- Earthed cover over three live 12 kV contacts; it slides 149 mm up when the truck comes.
- Datum: centre of its front face, level with the contacts; x right, z up.
- Insulating mouths, Ø120, at x = −210, 0 and 210, begin 7 mm behind the datum.
- Guides at x ±298, 35 wide and 120 high, touch its back. M5 screws: (287, −40), (309, 40), (−287, 40), (−309, −40).
- Lifting links: Ø8 stud spigots enter from the sides at x ±323, z ±25, 18 mm behind the datum.
- Padlock, Ø8 shackle: (105, −51).
- Earth lead: M6 weld stud with a Ø14 foot, on its back at (105, 45).
- A second shutter sinks. Its surroundings are turned half round, with the padlock at (−105, −51).
- After 128 mm of travel, Ø70 truck contacts pass below.
- A hand may press on its middle with 50 N; it must not touch the mouths.
- Damp rooms; 600 a year.

One shape should cover either row of contacts, so I make everything fit after half a turn. The guide holes already do, and a padlock hole on each side, at x ±105, does the rest. The shutter is laser-cut and folded from 2 mm DC01, which takes welded studs and is then powder coated.

At 646 × 124 mm it overlaps the Ø120 mouths by 2 mm above and below. When the truck's contacts arrive, its lower edge is 128 − 62 − 35 = 31 mm clear of them.

Its back is 5 mm from the mouths. A flat strip between the guides would bow by 50 × 596³ / (48 × 210 000 × 83) ≈ 13 mm under a hand. A 14 mm lip along the outer edge, folded forward and away from the mouths, brings that down to about 2 mm, twist included.

The ends are folded back 32 mm. They carry four Ø8 holes for the link studs, in line with the guides, so the links pull without tilting the plate. The padlock holes are Ø9.

The guides are plastic and the powder coat insulates, so neither earths the plate. An M6 stud welded to its back, between two mouths, does that through a flexible lead to the earthed frame. Its thread and foot are masked before coating.

CAD program (FreeCAD, mm):

```python
"""Shutter. Shut, one of the two holes near its lower edge takes the padlock."""

import FreeCAD as App
import Part
from FreeCAD import Vector
from math import cos, radians, sin

RIGHT = Vector(1, 0, 0)
LEFT = Vector(-1, 0, 0)
REAR = Vector(0, 1, 0)
FRONT = Vector(0, -1, 0)
UP = Vector(0, 0, 1)
T = 2
BEND = 2 * T
BAY_X = 369
PHASE_PITCH = 210
SHUTTER_Y, SHUTTER_HEIGHT = 713, 124
ROD_X = 298
ROD_Y = 731
LEVER_THICK = 5
PIVOT_X = BAY_X - LEVER_THICK
STUDS = {"Short stud": 3, "Middle stud": 13, "Long stud": 31}  # how far each holds its lever, link or roller off
STUD_SPIGOT = 8
LINK_PITCH = 50
PADLOCK_D = 9
HASP_X = PHASE_PITCH / 2
HASP_EDGE = 11
CLEAR = {3: 3.4, 4: 4.5, 5: 5.5, 6: 6.6, 8: 9, 10: 11, 12: 13.5, 16: 17.5}

lever_x = PIVOT_X - STUDS["Long stud"] - LEVER_THICK / 2
link_x = lever_x + STUDS["Short stud"] + LEVER_THICK
SHUTTER_X = link_x - LEVER_THICK / 2 - STUDS["Middle stud"]


def flange(edge, way, start, along, height):
    """Folds a flange toward way on the edge that faces edge; start is the outer corner of the bend, along its length."""

    def at(u, v):
        return start + edge * u + way * v

    def bend(r):
        """The middle of the arc of radius r around the bend's axis."""
        return at(-BEND + r * cos(radians(45)), BEND - r * sin(radians(45)))

    section = Part.Wire([
        Part.LineSegment(at(-3 * T, 0), at(-BEND, 0)).toShape(),
        Part.Arc(at(-BEND, 0), bend(BEND), at(0, BEND)).toShape(),
        Part.LineSegment(at(0, BEND), at(0, height)).toShape(),
        Part.LineSegment(at(0, height), at(-T, height)).toShape(),
        Part.LineSegment(at(-T, height), at(-T, BEND)).toShape(),
        Part.Arc(at(-T, BEND), bend(T), at(-BEND, T)).toShape(),
        Part.LineSegment(at(-BEND, T), at(-3 * T, T)).toShape(),
        Part.LineSegment(at(-3 * T, T), at(-3 * T, 0)).toShape(),
    ])
    return Part.Face(section).extrude(along)


def drill(way, d, x, y, z, depth=9):
    """A hole under a fastener whose axis points the given way."""
    return Part.makeCylinder(d / 2, depth, Vector(x, y, z), way * -1)


bottom, top = -SHUTTER_HEIGHT / 2, SHUTTER_HEIGHT / 2
width = 2 * (SHUTTER_X - BEND)
height = SHUTTER_HEIGHT - BEND

sheet = Part.makeBox(width, T, height, Vector(-width / 2, 0, bottom))
shutter = sheet.multiFuse([
    flange(LEFT, REAR, Vector(-SHUTTER_X, 0, bottom), UP * height, 32),
    flange(RIGHT, REAR, Vector(SHUTTER_X, 0, bottom), UP * height, 32),
    flange(UP, FRONT, Vector(-width / 2, T, top), RIGHT * width, 14),
]).removeSplitter()

holes = []
for hand, outward in ((1, RIGHT), (-1, LEFT)):
    holes.append(drill(FRONT, PADLOCK_D, hand * HASP_X, 0, HASP_EDGE - SHUTTER_HEIGHT / 2))
    for k in (-1, 1):
        holes.append(drill(outward, STUD_SPIGOT, hand * SHUTTER_X, ROD_Y - SHUTTER_Y, k * LINK_PITCH / 2))
        holes.append(drill(FRONT, CLEAR[5], hand * ROD_X + 11 * k, 0, 40 * k))

result = shutter.cut(holes)
Part.show(result)
```
